- Joins a robot's lower arm to its turning forearm, and houses the forearm's motor.
- Datum: elbow axis along x, middle plane x = 0; forward is −y, z up.
- Fork: standing bosses at x = ±54.
- Right: reducer output, 70 mm spigot, face x = 49, twelve M5 on 46 mm, two 5 mm dowels on 58 mm. The screws' heads bear on a steel ring inside the housing, 36 to 56 mm across and 1.5 mm thick. Peak 180 N m.
- Left: bearing 60 × 78 × 10, outer ring from x = −46.5 to −36.5, with a 78 mm seal outside it. The harness, 10 mm thick, enters through it.
- Front: forearm reducer on an axis at z = 35, flange 84 × 7 mm seated at y = −108, 64 mm pilot behind, twelve M3 on 74 mm. Peak 43 N m. The forearm turns at y = −121.
- Motor: 40 mm frame, axis z = −31, y = −41 to 39, fitted from behind; plate on M3 at x = ±27, z = −46 and −6, seat y = −45.
- An M8 stop screw on the right at (−83, 13).
- Rear: a cap with a gasket on the face y = 52, four M4 at x = ±45, z = −59.75 and 78.25.
- Inside: cable bracket and earth screw on M4 at x = 0, z = 51 and 66, seat y = 22; plug plate on M3 at x = −40.5, z = −24 and 16, seat y = 46.
- Top: conduit bracket on M4 at x = ±17, y = −86, seat z = 87.
- IP65; 600 a year.

Two crossed axes and a motor have to share one closed box, so this is an A356-T6 sand casting round a single core, milled from five sides and painted. Most walls are 5 mm.

It is 104 mm wide, which leaves 2 mm to each fork boss. The belly drops to z = −67: the motor's frame ends at −51, and the inside floor is at −62. The whole rear is open, so motor, plate and belt go in as one unit.

The right wall is 8 mm thick under the output screws. Twelve M5 at about 10 kN grip 12 × 10,000 × 0.15 × 0.023 = 414 N m, more than twice the 180 N m peak. That needs the steel ring under the heads: bare, each would press on 33 mm² of casting with about 300 MPa, and A356-T6 yields at about 200. Through the ring's 1.5 mm the load spreads at 45° from 8.5 to 11.5 mm across, onto about 74 mm² of casting: 10,000 / 74 = 135 MPa. The two dowels set the angle and back up that grip.

The front reducer's flange sits 12 mm deep, inside the front face at y = −120. Ribs from the side walls carry the motor plate. The stop screw has its own boss.

The model, in build123d:

```python
"""Elbow housing."""

import math
from collections import namedtuple
from functools import cache
from build123d import *

def ring(pcd, count, start=0, about=(0, 0)):
    """Evenly spaced points on a pitch circle."""
    turns = [math.radians(start + 360 * k / count) for k in range(count)]
    return [(about[0] + pcd / 2 * math.cos(t), about[1] + pcd / 2 * math.sin(t)) for t in turns]


def corners(width, height, about=(0, 0)):
    return [(about[0] + i * width / 2, about[1] + j * height / 2) for i, j in ((-1, -1), (1, -1), (1, 1), (-1, 1))]


def shifted(points, to, angle=0):
    """Points turned about their origin, which then goes to another place."""
    c, s = math.cos(math.radians(angle)), math.sin(math.radians(angle))
    return [(to[0] + u * c - v * s, to[1] + u * s + v * c, *rest) for u, v, *rest in points]


ELBOW_RISE = 35  # J3 to the line of J4
DRAFT = 1  # degrees, on all castings
SLOPE = math.tan(math.radians(DRAFT))
LEAD_IN = 0.5  # chamfer on seats and spigots
PINCH = 0.02  # a dowel's seat is reamed so much under size
BOND = {"J2": 0.1, "J3": 0.04, "J5": 0.04}  # room for retaining compound: a press fit that held in warm aluminium would jam these thin bearings
MARK, MARK_LENGTH = 2.5, 7  # zero marks: notches that line up across each joint
CENTRE = ((0, 0),)
G_EIGHTH, G_QUARTER = 9.7, 13.2  # ISO 228 pipe threads
PITCH = {3: 0.5, 4: 0.7, 5: 0.8, 6: 1, 8: 1.25, 10: 1.5, 12: 1, G_EIGHTH: 0.907, G_QUARTER: 1.337}  # M12 is fine, for the sockets
CLEAR = {3: 3.4, 4: 4.5, 5: 5.5, 6: 6.6, 8: 9}
SUNK_HEAD = 6.72  # ISO 10642 M3
Reducer = namedtuple("Reducer", "flange bolts front rear output taps dowels cup shaft centre bore hub hub_taps", defaults=(0, 0, 0, None))
REDUCER = {
    "J1": Reducer((147, 11), (132, 12, 5), (115, 22), (115, -32.5), (97, 25), (72, 12, 5), (72, 90, 6, 6), 81, (44, -39.5), 44.6, 36, 54, (45, 6, 4)),
    "J2": Reducer((142, 10), (132, 12, 5), (120, 30), (100, -3), (100, 40), (62, 12, 6), (86, 90, 8, 8), 81, (34, -4), 16),
    "J3": Reducer((107, 8), (97, 12, 4), (86, 23.5), (80, -5), (70, 35), (46, 12, 5), (58, 90, 5, 5), 62, (14, -25)),
    "J4": Reducer((84, 7), (74, 12, 3), (64, 17.5), (64, -28.5), (54, 20), (40, 12, 3), (40, 90, 4, 4), 43, (24, -35.5), 24.6, 19, 32, (25.5, 6, 3)),
    "J5": Reducer((68, 4), (60, 12, 3), (52, 8.3), (50, -2.5), (44, 16.5), (26, 10, 3), (36, 0, 4, 4.5), 41, (8, -11.8)),
    "J6": Reducer((70, 6), (63, 12, 3), (52, 9), (52, -4.5), (44, 13), (32, 8, 3), (32, 90, 4, 4), 41, (16, -5), 12),
}
BELT_SPAN = {"J1": 98.49, "J3": 175, "J4": 66, "J5": 100.46}  # centre distances of these belts
BEARING = {"J2": (110, 140, 16), "J3": (60, 78, 10), "J5": (50, 65, 7)}  # 61822, 61812, 61810
BEARING_INSET = {"J2": 8, "J3": 5.5, "J5": 4}  # a support bearing lies so far from the joint's gap, behind its seal
J3_SEAT = 76
J3_STOP = (-83, 13)
LIMB_HALF, LIMB_HEIGHT, LIMB_EDGE, LIMB_WALL = 52, 101, 8, 5
LIMB_TOP, LIMB_UNDER = ELBOW_RISE + LIMB_HEIGHT / 2, ELBOW_RISE - LIMB_HEIGHT / 2
ELBOW_FRONT = -120
ELBOW_BACK = 52
ELBOW_BELLY = -67
ELBOW_OUTLINE = [(-140, LIMB_UNDER), (-97, LIMB_UNDER, 10), (-66, ELBOW_BELLY, 30), (72, ELBOW_BELLY), (72, LIMB_TOP), (-140, LIMB_TOP)]
ELBOW_ROOM = [(-95, -9.9, 3), (-63, -62, 25), (60, -62), (60, 80.5), (-95, 80.5, 3)]
ELBOW_MID = (LIMB_TOP + ELBOW_BELLY) / 2
ELBOW_CAP_SCREWS = corners(90, 138, (0, ELBOW_MID))
ELBOW_WEB = 41  # under the heads of the J3 output screws
J4_AXIS, J4_SEAT, J4_MOTOR_FACE, SMALL_PLATE_T = (0, ELBOW_RISE), -108, -41, 4
J4_MOTOR = (0, ELBOW_RISE - BELT_SPAN["J4"])
J4_POSTS = corners(54, 40, (0, 5))  # from the motor's axis
ELBOW_TIE, ELBOW_EARTH, ELBOW_PLUGS = (0, 22, 51), (0, 66), (-24, 46, -4)
PLUG_PLATE_SCREWS = ring(40, 2, 90, (16.5, 0))
SADDLE_SCREWS = [(-17, -86), (17, -86)]
AXES = {"X": Vector(1, 0, 0), "Y": Vector(0, 1, 0), "Z": Vector(0, 0, 1)}


def across(axis, at):
    """The sketch plane across an axis. Its coordinates are y, z across X; x, z across Y; x, y across Z."""
    return {"X": Plane.YZ.offset(at), "Y": Plane.XZ.offset(-at), "Z": Plane.XY.offset(at)}[axis]


def spot(way, at, point=(0, 0), turn=0):
    """A place on such a plane, with its z along a way such as "-X"."""
    plane = across(way[1], at)
    return Plane(plane.from_local_coords(point), plane.x_dir, AXES[way[1]] * int(way[0] + "1")).location * Rot(0, 0, turn)


def closed(bends):
    """The face inside a run of arcs (start, middle, end) that straight lines join."""
    edges = []
    for (start, middle, end), (onward, _, _) in zip(bends, bends[1:] + bends[:1]):
        if (end - start).length > 1e-6:
            edges.append(Edge.make_three_point_arc(start, middle, end))
        if (onward - end).length > 1e-6:
            edges.append(Edge.make_line(end, onward))
    face = Face(Wire(edges))
    return face if face.normal_at().Z > 0 else -face


def outline(points):
    """A polygon; a third number rounds that corner."""
    bends = []
    for before, (u, v, *radius), after in zip(points[-1:] + points[:-1], points, points[1:] + points[:1]):
        here, r = Vector(u, v), sum(radius)
        a, b = (Vector(before[:2]) - here).normalized(), (Vector(after[:2]) - here).normalized()
        half = math.radians(a.get_angle(b)) / 2
        bends.append((here + a * r / math.tan(half), here + (a + b).normalized() * (r / math.sin(half) - r), here + b * r / math.tan(half)) if r else (here,) * 3)
    return closed(bends)


def wrapped(circles, inset=0):
    """The outline of a belt that runs anticlockwise round these circles."""
    circles = [(Vector(u, v), r - inset) for u, v, r in circles]
    normals = [math.atan2((b - a).Y, (b - a).X) - math.acos((r - s) / (b - a).length) for (a, r), (b, s) in zip(circles, circles[1:] + circles[:1])]
    bends = []
    for (centre, r), on, off in zip(circles, normals[-1:] + normals[:-1], normals):
        sweep = (off - on) % math.tau if r > 0 else -((on - off) % math.tau)
        bends.append(tuple(centre + Vector(math.cos(on + k * sweep), math.sin(on + k * sweep)) * r for k in (0, 0.5, 1)))
    return closed(bends)


def oblong(width, height, radius=0, about=(0, 0)):
    return outline([(*p, radius) for p in corners(width, height, about)])


def between(u0, u1, v0, v1, radius=0):
    return oblong(abs(u1 - u0), abs(v1 - v0), radius, ((u0 + u1) / 2, (v0 + v1) / 2))


class Pad(BasePartObject):
    """A sketch extruded along an axis from start to end, with draft, and with the edges of its end rounded."""

    def __init__(self, sketch, axis, start, end, taper=0, edge=0, mode=Mode.ADD):
        face, way = across(axis, start) * sketch.faces()[0], AXES[axis] * (end - start)
        face = face if face.normal_at().dot(way) > 0 else -face
        solid = Solid.extrude(face, way)
        if taper:
            solid = solid.draft([f for f in solid.faces() if abs(f.normal_at().dot(AXES[axis])) < 0.5], Plane(face), taper)
        if edge:
            solid = solid.fillet(edge, solid.faces().sort_by(Axis((0, 0, 0), way))[-1].edges())
        super().__init__(solid, mode=mode)


class Rods(BasePartObject):
    """Round bosses or holes along an axis."""

    def __init__(self, d, axis, start, end, points=CENTRE, mode=Mode.ADD):
        rod = Solid.make_cylinder(d / 2, abs(end - start))
        super().__init__(Part([spot("+" + axis, min(start, end), p) * rod for p in points]), mode=mode)


class Turned(BasePartObject):
    """A half section (radius, place along the axis) revolved about an axis."""

    def __init__(self, section, axis="Z", about=(0, 0), mode=Mode.ADD):
        super().__init__(spot("+" + axis, 0, about, -90) * Solid.revolve(Plane.XZ * outline(section), 360, Axis.Z), mode=mode)


Cut = namedtuple("Cut", "kind note axis top floor d points", defaults=(CENTRE,))
RUN_OUT = 2.5  # pitches that a tap drill goes past the thread


def cut_way(cut):
    return ("+" if cut.top > cut.floor else "-") + cut.axis


class Holes(BasePartObject):
    """One line of a hole table."""

    def __init__(self, cut):
        if cut.kind == "pocket":
            super().__init__(Solid.extrude(across(cut.axis, cut.top) * outline(cut.points), AXES[cut.axis] * (cut.floor - cut.top)), mode=Mode.SUBTRACT)
            return
        r, depth = cut.d / 2, abs(cut.top - cut.floor)
        wall = [(r, 0), (r, -depth)]
        if cut.kind == "seat":
            wall = [(r + LEAD_IN, 0), (r, -LEAD_IN), (r, -depth)]
        if cut.kind == "bell":
            wall = [(r + depth, 0), (r, -depth)]
        if cut.kind == "sink":
            wall = [(SUNK_HEAD / 2, 0), (r, r - SUNK_HEAD / 2), (r, -depth)]
        if cut.kind == "tap":
            core = round(cut.d - PITCH[cut.d], 1) / 2
            wall += [(core, -depth), (core, -depth - RUN_OUT * PITCH[cut.d])]
        tool = Solid.revolve(Plane.XZ * outline([(0, 0), *wall, (0, wall[-1][1])]), 360, Axis.Z)
        super().__init__(Part([spot(cut_way(cut), cut.top, p, 20) * tool for p in cut.points]), mode=Mode.SUBTRACT)


def bolt_ring(joint, about=(0, 0)):
    pcd, count, _ = REDUCER[joint].bolts
    return ring(pcd, count, 180 / count, about)


def output_ring(joint, about=(0, 0)):
    pcd, count, _ = REDUCER[joint].taps
    return ring(pcd, count, 180 / count, about)


def output_dowels(joint, about=(0, 0)):
    pcd, angle, *_ = REDUCER[joint].dowels
    return ring(pcd, 2, angle, about)


def dowel_holes(joint, axis, top, floor, about=(0, 0)):
    """Two diamond dowels, pressed into a link, clock it on its reducer's output and back up the screws' grip. The spigot centres it."""
    return Cut("ream", f"{joint} output dowels", axis, top, floor, REDUCER[joint].dowels[2] - PINCH, output_dowels(joint, about))


def zero_mark(joint, way, top, point, length=MARK_LENGTH):
    return Cut("mark", f"{joint} zero mark", way[1], top, top - length * int(way[0] + "1"), MARK, [point])


def plate_seats(way, seat, points):
    """Spot faces and threads for a plug plate."""
    out = int(way[0] + "1")
    return [Cut("recess", "seats of the plug plate", way[1], seat + 2 * out, seat, 11, points), Cut("tap", "plug plate", way[1], seat, seat - 6 * out, 3, points)]


J3_BACK = J3_SEAT + REDUCER["J3"].flange[1]
J3_OUTPUT = J3_BACK - REDUCER["J3"].output[1]
J3_STOP_FACE = LIMB_HALF + 2
J3_BEARING_FLOOR = BEARING_INSET["J3"] + BEARING["J3"][2] - LIMB_HALF
J3_MARK_PAD = (10, 7, 6, 67)  # length, width, height, radius
SADDLE_SEAT = LIMB_TOP + 1.5
ELBOW_PLUG_SCREWS = shifted(PLUG_PLATE_SCREWS, ELBOW_PLUGS[::2], 180)
ELBOW_CUTS = [
    Cut("seat", "J3 output", "X", LIMB_HALF, J3_OUTPUT, REDUCER["J3"].output[0]),
    Cut("drill", "J3 output", "X", J3_OUTPUT, ELBOW_WEB - 2, CLEAR[5], output_ring("J3")),
    dowel_holes("J3", "X", J3_OUTPUT, ELBOW_WEB - 2.5),
    zero_mark("J3", "+X", LIMB_HALF + J3_MARK_PAD[2], (0, J3_MARK_PAD[3] + J3_MARK_PAD[1] / 2 - 0.5), J3_MARK_PAD[2] - 1),
    zero_mark("J4", "-Y", ELBOW_FRONT, (-LIMB_HALF, ELBOW_RISE)),
    Cut("tap", "J3 stop", "X", J3_STOP_FACE, J3_STOP_FACE - 15, 8, [J3_STOP]),
    Cut("seat", "J3 bearing and seal", "X", -LIMB_HALF, J3_BEARING_FLOOR, BEARING["J3"][1] + BOND["J3"]),
    Cut("recess", "J3 screw heads", "X", ELBOW_WEB - 1.5, ELBOW_WEB, 58),
    Cut("recess", "J4 flange", "Y", ELBOW_FRONT, J4_SEAT, REDUCER["J4"].flange[0] + 2, [J4_AXIS]),
    Cut("seat", "J4 reducer", "Y", J4_SEAT, J4_SEAT + 14, REDUCER["J4"].rear[0], [J4_AXIS]),
    Cut("tap", "J4 reducer", "Y", J4_SEAT, J4_SEAT + 9.5, 3, bolt_ring("J4", J4_AXIS)),
    Cut("recess", "motor posts", "Y", J4_MOTOR_FACE - SMALL_PLATE_T + 2, J4_MOTOR_FACE - SMALL_PLATE_T, 14, shifted(J4_POSTS, J4_MOTOR)),
    Cut("tap", "motor plate", "Y", J4_MOTOR_FACE - SMALL_PLATE_T, J4_MOTOR_FACE - SMALL_PLATE_T - 8, 3, shifted(J4_POSTS, J4_MOTOR)),
    Cut("recess", "seat of cable bracket and earth", "Y", ELBOW_TIE[1] + 2, ELBOW_TIE[1], 34, [(0, ELBOW_TIE[2] + 8)]),
    Cut("tap", "cable bracket and earth", "Y", ELBOW_TIE[1], ELBOW_TIE[1] - 10, 4, [ELBOW_TIE[::2], ELBOW_EARTH]),
    *plate_seats("+Y", ELBOW_PLUGS[1], ELBOW_PLUG_SCREWS),
    Cut("tap", "cap", "Y", ELBOW_BACK, ELBOW_BACK - 9, 4, ELBOW_CAP_SCREWS),
    Cut("tap", "conduit bracket", "Z", SADDLE_SEAT, SADDLE_SEAT - 8.5, 4, SADDLE_SCREWS),
]


def limb(side_view, front, back):
    """A drafted body of the elbow's section with rounded edges, cut square at both ends."""
    with BuildPart() as body:
        Pad(Face(side_view.outer_wire().offset_2d(LIMB_HALF * SLOPE, Kind.INTERSECTION)), "X", 0, LIMB_HALF, DRAFT)
        fillet(body.faces().sort_by(Axis.X)[-1].edges().sort_by(Axis.Y)[1:-1], LIMB_EDGE)
        mirror(about=Plane.YZ)
        Pad(oblong(300, 300), "Y", front, back, mode=Mode.INTERSECT)
    return body.part


def saddle_seat():
    (x, y), r = SADDLE_SCREWS[1], 6
    return wrapped([(-x, y, r), (0, y, r + 0.5), (x, y, r), (0, y, r + 0.5)])


@cache
def elbow_skin():
    with BuildPart() as skin:
        add(limb(outline(ELBOW_OUTLINE), ELBOW_FRONT, ELBOW_BACK))
        Turned([(0, LIMB_HALF), (14, LIMB_HALF), (9, J3_STOP_FACE, 6), (0, J3_STOP_FACE)], "X", J3_STOP)
        length, width, height, radius = J3_MARK_PAD
        Pad(oblong(length, width, 2, (0, radius)), "X", LIMB_HALF, LIMB_HALF + height, 5)
        Pad(saddle_seat(), "Z", LIMB_TOP - 1, SADDLE_SEAT)
    return skin.part


@cache
def elbow_room():
    inside, plate = LIMB_HALF - LIMB_WALL, J4_MOTOR_FACE - SMALL_PLATE_T
    with BuildPart() as room:
        Pad(outline(ELBOW_ROOM), "X", 0, inside, edge=2.5)
        mirror(about=Plane.YZ)
        Rods(80, "X", ELBOW_WEB - 1.5, LIMB_HALF, mode=Mode.SUBTRACT)
        Rods(88, "X", -LIMB_HALF, J3_BEARING_FLOOR + 1.5, mode=Mode.SUBTRACT)
        Rods(16, "X", 32, LIMB_HALF, [J3_STOP], Mode.SUBTRACT)
        Rods(13, "Y", ELBOW_BACK - 15, ELBOW_BACK + 8, ELBOW_CAP_SCREWS, Mode.SUBTRACT)
        Rods(11, "Z", LIMB_TOP - 12, LIMB_TOP, SADDLE_SCREWS, Mode.SUBTRACT)
        for x, z in shifted(J4_POSTS, J4_MOTOR):  # ribs from the side walls carry the motor plate
            Pad(between(x - math.copysign(4, x), math.copysign(LIMB_HALF, x), z - 5, z + 5, 3), "Y", plate - 12, plate - 1, mode=Mode.SUBTRACT)
            Rods(7.5, "Y", plate - 2, plate + 2, [(x, z)], Mode.SUBTRACT)
        Pad(between(-7, 7, ELBOW_TIE[2] - 5, LIMB_TOP, 3), "Y", ELBOW_TIE[1] - 8, ELBOW_TIE[1] + 2, mode=Mode.SUBTRACT)
        seat = ELBOW_PLUGS[1]
        for x, z in ELBOW_PLUG_SCREWS:  # lugs for the plug plate
            Pad(between(-LIMB_HALF, x + 4.5, z - 4.5, z + 4.5, 3), "Y", seat - 14, seat - 1, mode=Mode.SUBTRACT)
        Rods(8, "Y", seat - 2, seat + 2, ELBOW_PLUG_SCREWS, Mode.SUBTRACT)
        Rods(BEARING["J3"][1] - 5, "X", -LIMB_HALF - 5, 0)
        Turned([(0, -90), (30, -90), (30, J4_SEAT - 2), (41, J4_SEAT - 2), (41, ELBOW_FRONT - 5), (0, ELBOW_FRONT - 5)], "Y", J4_AXIS)
    return room.part


skin = elbow_skin()
room = elbow_room()
cuts = ELBOW_CUTS

with BuildPart() as piece:
    add(skin)
    add(room, mode=Mode.SUBTRACT)
    for cut in cuts:
        Holes(cut)

result = piece.part
```
